- One of two fore-and-aft walls in a drone's body. It ties the cross frames, the decks and the skins to the tube that carries the wings.
- Datum: y aft, z up, in the wall's own plane, 237.5 mm from the centreline. The skins' inner surfaces above and below are supplied.
- Hatch rim, 0.91 mm sheet, bonded inside the upper skin with 0.1 mm of glue. It lies over this wall from y = -534 to y = 166.
- Wing tube: 47.625 mm across, through (-130, 8).
- Cross frames, 3 mm thick, with tabs 20 mm high at (-442, -22), (-205, 0) and (162, 0).
- Camera deck and battery shelf, 3 mm thick, with tabs 40 mm long at (-490, 5.5) and (-490, -27.5).
- A tank belt, 25 × 1.2 mm, passes out at (-14.5, 6.5) and back at (-18, -11), tilted 11 degrees.
- Power cables, 8 mm, at (-222, 48) and (-222, 22). Harness bundles up to 16 mm at (-405, 45) and (190, 3).
- Load: 440 N from body to wing tube at 3 g.
- 120 a year.

Frames, decks and skins meet at this wall, so accuracy of position matters more than strength. I cut it by laser from 2 mm phenolic laminate. The frames then plug into it and hold themselves square while the epoxy sets.

It runs about 815 mm, nearly from nose to tail. Its lower edge follows the skin and its upper edge the hatch rim, each with 0.08 mm for glue. Beyond the rim, over about 28 mm at the front and 86 mm at the back, the upper edge stands 1.09 mm off the skin and isn't glued to it. The hole for the wing tube is 0.2 mm over size, also for glue. At 440 N the tube presses on 2 × 47.6 mm of edge, under 5 MPa.

Slots are 3.2 mm wide for the 3 mm panels and 0.2 mm longer than their tabs. The belt has two slots of 29 × 3.2 mm, turned to its own angle so that the webbing lies flat. Cables and harness share one 18 mm hole size, which leaves room beside each bundle. One round hole of about 118 mm lightens the deep part ahead of the wing tube and leaves about 21 mm of wall above and below.

The part in FreeCAD (millimetres):

```python
"""Longeron, drawn flat: the solid's x is the datum's y (aft), its y is the datum's z (up), and its z = 0 is the middle of the thickness."""

import math
import FreeCAD as App
import Part
from FreeCAD import Vector

UP, DOWN = 1, -1
BOND = 0.08  # epoxy line between a skin and its frame, where it is thinnest
NOSE_Y, TAIL_Y, KINK_Y = -700, 290, 272
ROOT_X, TIP_X = 370, 2390  # the wings part from the body and from the winglets here
SWEEP, TAIL_SWEEP, FIN_SWEEP, FIN_TAIL_SWEEP = 26.7, 15.8, 28, 3
BEND_R = 96
FIN_FOOT = TIP_X + BEND_R * math.pi / 2  # stations run on round the bend and up the winglet
WING_HALF, FIN_HALF, BACK_HALF, BELLY_HALF = 0.065, 0.05, 0.122, 0.07  # half thicknesses, in chords
CAMBER, CAMBER_SPAN = 0.015, (0.04, 0.78)  # reflexed mean line
TANK_BULGE = 0.022  # of the belly, in chords
SHOULDER, BILGE = (226, 330), (180, 360)  # where back and belly blend into the wing
BODY_SKIN = 0.46
RIM_SHEET = 0.91
LAP = 0.1  # adhesive between two sheets
RIM_DEPTH = BODY_SKIN + LAP + RIM_SHEET
PANEL, THIN_PANEL = 3, 2
RIB_NOSE, RIB_TAIL = 18, 26  # a rib stops short of both edges
JOINER_Y = -130
JOINER_Z = 8
SLEEVE_D = 47.625
LONGERON_X = 237.5
FRAME_YS = (-442, -205, 162)
TAB = 20
DECK_Z = 5.5
SHELF_Z = -27.5
SIDE_TAB_Y = -490
BUS_ZS = (48, 22)
TANK_BELT_Y = -5
BELT_SLOTS = (50, 68)
TANK_PROFILE = [(-170, 34), (-170, 82), (-90, 72), (50, 45), (50, -43), (-106.1, -58), (-106.1, 34)]


def tan(degrees):
    return math.tan(math.radians(degrees))


def blend(x, start, end):
    """Falls smoothly from 1 at start to 0 at end."""
    t = min(max((x - start) / (end - start), 0), 1)
    return 1 - t * t * (3 - 2 * t)


def leading(x):
    return NOSE_Y + min(x, FIN_FOOT) * tan(SWEEP) + max(x - FIN_FOOT, 0) * tan(FIN_SWEEP)


def trailing(x):
    if x < ROOT_X:
        return TAIL_Y + (KINK_Y - TAIL_Y) * x / ROOT_X
    arc = FIN_FOOT - TIP_X
    turn = min(max(x - TIP_X, 0), arc)
    eased = (tan(FIN_TAIL_SWEEP) - tan(TAIL_SWEEP)) * turn ** 2 / (2 * arc)
    return KINK_Y + (min(x, FIN_FOOT) - ROOT_X) * tan(TAIL_SWEEP) + eased + max(x - FIN_FOOT, 0) * tan(FIN_TAIL_SWEEP)


def chord_y(x, share):
    return leading(x) + share * (trailing(x) - leading(x))


def thickness(u):
    """The four-digit NACA thickness form, 1 at its fullest; u is the root of the share of the chord."""
    s = u * u
    return (0.2969 * u - 0.126 * s - 0.3516 * s ** 2 + 0.2843 * s ** 3 - 0.1036 * s ** 4) / 0.1


def outer_point(x, u, side):
    s, wing = u * u, blend(x, TIP_X, FIN_FOOT)
    q = min(max((s - CAMBER_SPAN[0]) / (CAMBER_SPAN[1] - CAMBER_SPAN[0]), 0), 1)
    z = side * (FIN_HALF + (WING_HALF - FIN_HALF) * wing) * thickness(u) + CAMBER * wing * (q / 0.4) ** 2 * ((1 - q) / 0.6) ** 3
    if side == UP:
        z += blend(x, *SHOULDER) * (BACK_HALF * thickness(u) - z)
    else:
        z -= blend(x, *BILGE) * (BELLY_HALF * thickness(u) + TANK_BULGE * (1.5 * s) ** 4 * (3 - 3 * s) ** 2 + z)
    return x, chord_y(x, s), z * (trailing(x) - leading(x))


def normal(x, u, side, step=1e-4):
    here = outer_point(x, u, side)
    a = [q - p for p, q in zip(here, outer_point(x + step, u, side))]
    b = [q - p for p, q in zip(outer_point(x, u - step, side), outer_point(x, u + step, side))]
    n = (a[1] * b[2] - a[2] * b[1], -a[0] * b[2], a[0] * b[1])
    return [side * v / math.hypot(*n) for v in n]


def skin_point(x, u, side, depth):
    """The point of station x that lies depth under the outer surface."""
    (_, y, z), (nx, ny, nz) = outer_point(x, u, side), normal(x, u, side)
    return x, y - depth * ny / (1 - nx * nx), z - depth * nz / (1 - nx * nx)


def root_of(rising, low, high):
    for _ in range(32):
        middle = (low + high) / 2
        low, high = (middle, high) if rising(middle) < 0 else (low, middle)
    return low


def root_at(x, y, side, depth=0.0):
    return root_of(lambda u: skin_point(x, u, side, depth)[1] - y, 0, 1.03)


def height(x, y, side, depth=0.0):
    return skin_point(abs(x), root_at(abs(x), y, side, depth), side, depth)[2]


def curve(points):
    spline = Part.BSplineCurve()
    spline.interpolate(Points=points, Parameters=[float(k) for k in range(len(points))])
    return spline.toShape()


def ring(*runs):
    """A face whose outline follows these runs of points, each a smooth curve, with straight lines between them."""
    edges = []
    for run, after in zip(runs, runs[1:] + runs[:1]):
        edges += [curve(run), Part.LineSegment(run[-1], after[0]).toShape()]
    return Part.Face(Part.Wire(edges))


def under(place, depth):
    return place * App.Placement(Vector(0, -depth, 0), App.Rotation())


def rib_plan(x, thick, start, end, above, below):
    """The outline of a fore-and-aft rib that clears the skins by these depths at both its faces."""
    at_nose = start <= leading(x) + RIB_NOSE
    ys = [start + (end - start) * (1 - math.cos(math.pi * k / 48) if at_nose else k / 24) for k in range(25)]
    top, bottom = ([Vector(y, side * min(side * height(x + e, y, side, depth) for e in (-thick / 2, thick / 2)), 0) for y in ys] for side, depth in ((UP, above), (DOWN, below)))
    return ring(bottom, top[::-1])


def round_holes(places, d):
    return [Part.makeCylinder(d / 2, 2 * THIN_PANEL, Vector(y, z, -THIN_PANEL)) for y, z in places]


def windows(places, size):
    w, h = size
    return [Part.makeBox(w, h, 2 * THIN_PANEL, Vector(y - w / 2, z - h / 2, -THIN_PANEL)) for y, z in places]


def slot(place, length, width):
    """A round-ended slot of this overall length, centred on place and running along its x."""
    r, z = width / 2, -THIN_PANEL
    a = length / 2 - r
    outline = Part.Wire([
        Part.LineSegment(Vector(-a, -r, z), Vector(a, -r, z)).toShape(),
        Part.Arc(Vector(a, -r, z), Vector(a + r, 0, z), Vector(a, r, z)).toShape(),
        Part.LineSegment(Vector(a, r, z), Vector(-a, r, z)).toShape(),
        Part.Arc(Vector(-a, r, z), Vector(-a - r, 0, z), Vector(-a, -r, z)).toShape(),
    ])
    return Part.Face(outline).extrude(Vector(0, 0, 2 * THIN_PANEL)).transformed(place.toMatrix())


def lighten(x, ys, margin=11):
    """Round holes along the middle of a rib."""
    holes = []
    for y in ys:
        top, bottom = height(x, y, UP), height(x, y, DOWN)
        holes += round_holes([(y, (top + bottom) / 2)], 2 * round((top - bottom) / 2 - margin))
    return holes


FRAME_TAB_ZS = (-22, 0, 0)
SLOT = PANEL + 0.2
STRAP = (25, 1.2)
POWER_Y, HARNESS_HOLES = -222, [(-405, 45), (190, 3)]


def tank_seat(y):
    """A place on the tank's top, in the plane of the panel, whose y points outward."""
    (y0, z0), (y1, z1) = next(run for run in zip(TANK_PROFILE[1:], TANK_PROFILE[2:]) if run[1][0] > y)
    tilt = math.degrees(math.atan2(z1 - z0, y1 - y0))
    return App.Placement(Vector(y, z0 + (z1 - z0) * (y - y0) / (y1 - y0), 0), App.Rotation(Vector(0, 0, 1), tilt))


BELT_PLACE = tank_seat(TANK_BELT_Y)

x = LONGERON_X
plan = rib_plan(x, THIN_PANEL, leading(x) + RIB_NOSE, trailing(x) - RIB_TAIL, RIM_DEPTH + BOND, BODY_SKIN + BOND)
panel = plan.extrude(Vector(0, 0, THIN_PANEL))
panel.translate(Vector(0, 0, -THIN_PANEL / 2))

cutouts = round_holes([(JOINER_Y, JOINER_Z)], SLEEVE_D + 0.2)
cutouts += windows(list(zip(FRAME_YS, FRAME_TAB_ZS)), (SLOT, TAB + 0.2))
cutouts += windows([(SIDE_TAB_Y, z) for z in (DECK_Z, SHELF_Z)], (2 * TAB + 0.2, SLOT))
cutouts += round_holes([(POWER_Y, z) for z in BUS_ZS] + HARNESS_HOLES, 18)
for depth in BELT_SLOTS:
    cutouts.append(slot(under(BELT_PLACE, depth), STRAP[0] + 4, 3.2))
cutouts += lighten(x, (-315,), 22)

result = panel.cut(cutouts)
Part.show(result)
```
